A drone's camera mount hangs on two rails through rubber dampers. At the front, each damper sits in the middle of a 24.5 mm bay, between the face of a leg and the face of a bracket. One sleeve fills the gap on each side of the damper, so that the mount cannot creep along the rail.
- Rail: 12 mm outside diameter.
- Damper: 9 mm long over its two lips, which are 21 mm across. The rubber must be pressed over its whole lip.
- Leg face: it extends only 8 mm above the rail's axis.
- Bracket face: a ring 19 mm across.
- A plate lies 11 mm below the rail's axis, with a slot 15 mm wide under the rail.
- A landing with drift pushes on each damper with about 10 N.
- The same part must fit all four places; 1,200 a year.

The length follows from the bay: (24.5 - 9) / 2 = 7.75 mm. The load is small, so I choose acetal, turned from bar. It slides on the rail without marking it, and the bore of 12.2 mm goes on by hand.

The two ends have different work. Toward the rubber the sleeve is 21 mm across, which backs the whole lip and still keeps 2.8 mm from the edges of the plate's slot. A 1.5 mm rim keeps that edge from being sharp.

From there it tapers to 15 mm. A radius of 7.5 mm stays on the leg's face, which ends 8 mm above the axis, and also falls inside the bracket's ring. One shape therefore serves both sides. The bore is chamfered at the narrow end.

The part in build123d (millimetres):

```python
"""Rail sleeve. Its wide end backs a damper's lip and its narrow end bears on the leg or the bracket, so that the gimbal cannot move along the rails."""

from build123d import *

LEG_Y = 88.5
BRACKET_Y = 60
BRACKET_T = 8
HANGER_T = 6
RAIL_GROMMET_D = 21
GROMMET_LIP = 1.5
FRONT_BAY = LEG_Y - BRACKET_Y - BRACKET_T / 2  # the rail between leg and bracket: a damper and two sleeves fill it
SLEEVE_H, SLEEVE_END_D, SLEEVE_BORE, SLEEVE_RIM = (FRONT_BAY - HANGER_T) / 2 - GROMMET_LIP, 15, 12.2, 1.5


def turned(profile):
    """A half section (radius, z) to revolve about z."""
    with BuildSketch(Plane.XZ, mode=Mode.PRIVATE) as sketch:
        Polygon(*profile, align=None)
    return sketch.sketch


bore, rim = SLEEVE_BORE / 2, RAIL_GROMMET_D / 2
with BuildPart() as sleeve:
    revolve(turned([(bore, 0), (rim, 0), (rim, SLEEVE_RIM), (SLEEVE_END_D / 2, SLEEVE_H), (bore + 0.3, SLEEVE_H), (bore, SLEEVE_H - 0.3)]), Axis.Z)

result = sleeve.part
```
